Inside the tower of a mower's charging dock, one piece must hold the charge contacts and the terminals for the boundary wire, and close the tower's open back. Datum: x from the dock's outer edge, y from its centre line, z from the plinth's top, in mm.

- Contacts: two brass strips, 13 × 3, undersides at z 46.9, y ±22; a 2.9 screw at x 68, tips at x 140.
- Terminal block: back face at x 24; 2.9 screws at y ±7, z 32; its leads, which end in a two-way plug of 2.5 pitch, pass at z 26. It is reached through a front opening 74 wide and 56 high.
- Plinth: 3.9 screws at (50, ±44).
- Tower's back opening: half-width 65.5 at the foot, 59 at z 143; it runs up at x 85 to z 118, then slopes to x 113, z 142.
- Each strip is pressed down with 4 N near its tip, and pushed endwise with 20 N by a crooked mower.
- Spray reaches the front opening and the back.
- 20,000 a year.

Three jobs share one ASA moulding, which saves joints that would have to be kept dry.

A back plate, 3 mm thick where it stands upright and 2.5 mm on the slope, follows the opening and leaves 0.5 mm on each side. The strips pass it through slots of 13.6 × 3.4 mm. The 4 N at the tip acts 72 mm from the screw, about 290 N mm. The slot's lower edge lies only 0.1 mm under the strip and soon supports it, so the screw is pulled with about 4 × 55 / 17 = 13 N. Each strip is screwed to a hollow cone, which is wide at its foot against the endwise push, and a rib ties the cone toward the back plate.

The terminals sit in a box with 2.5 mm walls, open to the front and at the foot, where the plinth is its floor. Its rear wall, at x 28, has two bosses for the block and a 10 mm hole for the leads, so spray in the niche is largely kept from the space behind. The plug on the leads sets the hole's size: a usual two-way plug of 2.5 pitch measures about 7.4 × 5.8 mm, which is 9.4 mm from corner to corner, so a 7 mm hole would be 2.4 mm too small. At 10 mm the hole still leaves 1.2 mm to each boss.

The mould opens upward. One slide forms the niche's bosses and holes, two more the slots.

CAD program (OpenSCAD, mm):

```openscad
// Tower frame. z = 0 is the dock's underside, 40 below the plinth's top.

$fn = 96;
eps = 0.01;

DRAFT = tan(1.5);  // of housing walls
RIB_DRAFT = tan(0.6);  // of ribs, bosses and bores
WALL = 2.5;
PILOT_3 = 2.3;
BOSS_3 = 6;
CLEAR_4 = 4.4;
SIDES = [-1, 1];

FLOOR_Z = 100;
PLINTH_Z = 40;
TOWER_X = 9;
TOWER_LEAN = 0.12;
HEAD_Y = [68, 61];
NICHE_Y = 37;
NICHE_X = 28;
NICHE_TOP = 96;
TERMINAL_Z = 69;
FRAME_SCREWS = [50, 44];
LEAF_T = 0.3;
LEAF_FLAT = 28;
LEAF_ANGLE = 20;
LEAF_R = 1.5;
LEAF_Z = FLOOR_Z - LEAF_T;
KNEE_Z = LEAF_Z - LEAF_FLAT * sin(LEAF_ANGLE) - (2 * LEAF_R + LEAF_T) * (1 - cos(LEAF_ANGLE));
CHARGE_Y = 22;
CHARGE_T = 3;
CHARGE_W = 13;
CHARGE_X = 68;
CHARGE_Z = KNEE_Z - CHARGE_T;
CHARGE_PINS = [CHARGE_X, CHARGE_Y];

function head_y(z) = HEAD_Y[0] + (HEAD_Y[1] - HEAD_Y[0]) * (z - PLINTH_Z) / (200 - PLINTH_Z);

// Each place on both sides of the centre line.
module pairs(at) {
    for (side = SIDES)
        translate([at[0], side * at[1], 0]) children();
}

// A convex outline at z0 that narrows toward z1, above it.
module tapered(z0, z1, draft = DRAFT) {
    hull() {
        translate([0, 0, z0]) linear_extrude(eps) children();
        translate([0, 0, z1 - eps]) linear_extrude(eps)
            offset(delta = -draft * (z1 - z0)) children();
    }
}

// A boss, pin or hole of diameter d at z0 that narrows toward z1; a negative draft widens it.
module peg(d, z0, z1, draft = RIB_DRAFT) {
    h = abs(z1 - z0);
    end = d - 2 * draft * h;
    translate([0, 0, min(z0, z1)])
        cylinder(h = h, d1 = z0 < z1 ? d : end, d2 = z0 < z1 ? end : d);
}

// The hole for a thread-forming screw, with its lead-in.
module pilot(d, mouth, floor_z) {
    way = sign(floor_z - mouth);
    rotate_extrude()
        polygon([
            [0, mouth - way], [d / 2 + 0.4, mouth - way], [d / 2 + 0.4, mouth],
            [d / 2, mouth + 0.6 * way], [d / 2 - 0.1, floor_z], [0, floor_z]
        ]);
}

// An upright rib along x from x0 to x1, of that thickness at its tip.
module rib(x0, x1, root, tip, thick = 1.4) {
    tapered(root, tip, RIB_DRAFT)
        offset(delta = RIB_DRAFT * (tip - root))
            translate([x0, -thick / 2]) square([x1 - x0, thick]);
}

module floor_plate(x0 = NICHE_X - 6, x1 = 83, y = 52, r = 2) {
    hull()
        for (x = [x0 + r, x1 - r])
            pairs([x, y - r])
                translate([0, 0, PLINTH_Z])
                    cylinder(h = WALL, r1 = r, r2 = r - DRAFT * WALL);
}

module head_width(inset) {
    translate([-5, 0, 0]) rotate([90, 0, 90]) linear_extrude(155)
        offset(delta = -inset)
            polygon([
                [head_y(10), 10], [head_y(220), 220],
                [-head_y(220), 220], [-head_y(10), 10]
            ]);
}

// Closes the tower's back under its head; pin_slots() cuts it for the strips.
module frame_back() {
    intersection() {
        rotate([90, 0, 0]) linear_extrude(160, center = true)
            polygon([
                [81.6, PLINTH_Z], [84.6, PLINTH_Z], [85.9, 160.4],
                [109.8, 179.6], [109.8, 182.8], [83, 161.3]
            ]);
        head_width(WALL + 0.5);
    }
}

module niche_room(wall = 0) {
    y0 = NICHE_Y + 2 + wall;
    y1 = NICHE_Y + 1 + wall;
    tapered(PLINTH_Z - (wall > 0 ? 0 : 1), NICHE_TOP + 1 + wall, RIB_DRAFT)
        polygon([[-10, y0], [NICHE_X + wall, y1], [NICHE_X + wall, -y1], [-10, -y0]]);
}

// The niche's walls, ending behind the leaning front.
module niche_walls() {
    intersection() {
        niche_room(WALL);
        translate([TOWER_X, 0, PLINTH_Z]) rotate([0, atan(TOWER_LEAN), 0])
            translate([WALL + 0.4, -60, -9]) cube([60 - WALL - 0.4, 120, 129]);
    }
}

module terminal_bosses() {
    rotate([90, 0, 90])
        for (y = [-7, 7])
            translate([y, TERMINAL_Z + 3, 0]) peg(BOSS_3, NICHE_X + 1, NICHE_X - 4);
}

// For the block's screws, and for its leads with their plug, which is 9.4 from corner to corner.
module terminal_holes() {
    rotate([90, 0, 90]) {
        for (y = [-7, 7])
            translate([y, TERMINAL_Z + 3, 0]) pilot(PILOT_3, NICHE_X - 4, NICHE_X + 4);
        translate([0, TERMINAL_Z - 3, 0]) peg(10, NICHE_X - 4, NICHE_X + 4, 0);
    }
}

module pin_slots(reach = 90) {
    pairs([78, CHARGE_Y])
        translate([0, -CHARGE_W / 2 - 0.3, CHARGE_Z - 0.1])
            cube([reach - 78, CHARGE_W + 0.6, CHARGE_T + 0.4]);
}

// Hollow cones of diameter 13 at their top, and the room in them, which is open at the foot.
POST_D = 13;
POST_TOP = CHARGE_Z - 8;

module pin_posts() {
    pairs(CHARGE_PINS) peg(POST_D, POST_TOP, PLINTH_Z + WALL / 2, -DRAFT);
}

module pin_post_rooms() {
    pairs(CHARGE_PINS) peg(POST_D - 2 * WALL, POST_TOP - WALL, PLINTH_Z - 1, -DRAFT);
}

module tower_frame() {
    difference() {
        union() {
            difference() {
                union() {
                    floor_plate();
                    frame_back();
                    niche_walls();
                    pin_posts();
                    pairs(CHARGE_PINS) peg(BOSS_3 + 1, CHARGE_Z - 9, CHARGE_Z);
                    pairs([0, CHARGE_Y]) rib(72, 83, PLINTH_Z + 1, CHARGE_Z - 12);
                }
                niche_room();
                pin_post_rooms();
                pin_slots();
            }
            terminal_bosses();
        }
        terminal_holes();
        pairs(CHARGE_PINS) pilot(PILOT_3, CHARGE_Z, CHARGE_Z - 8.7);
        pairs(FRAME_SCREWS) peg(CLEAR_4, PLINTH_Z - 1, PLINTH_Z + 4, 0);
    }
}

tower_frame();
```
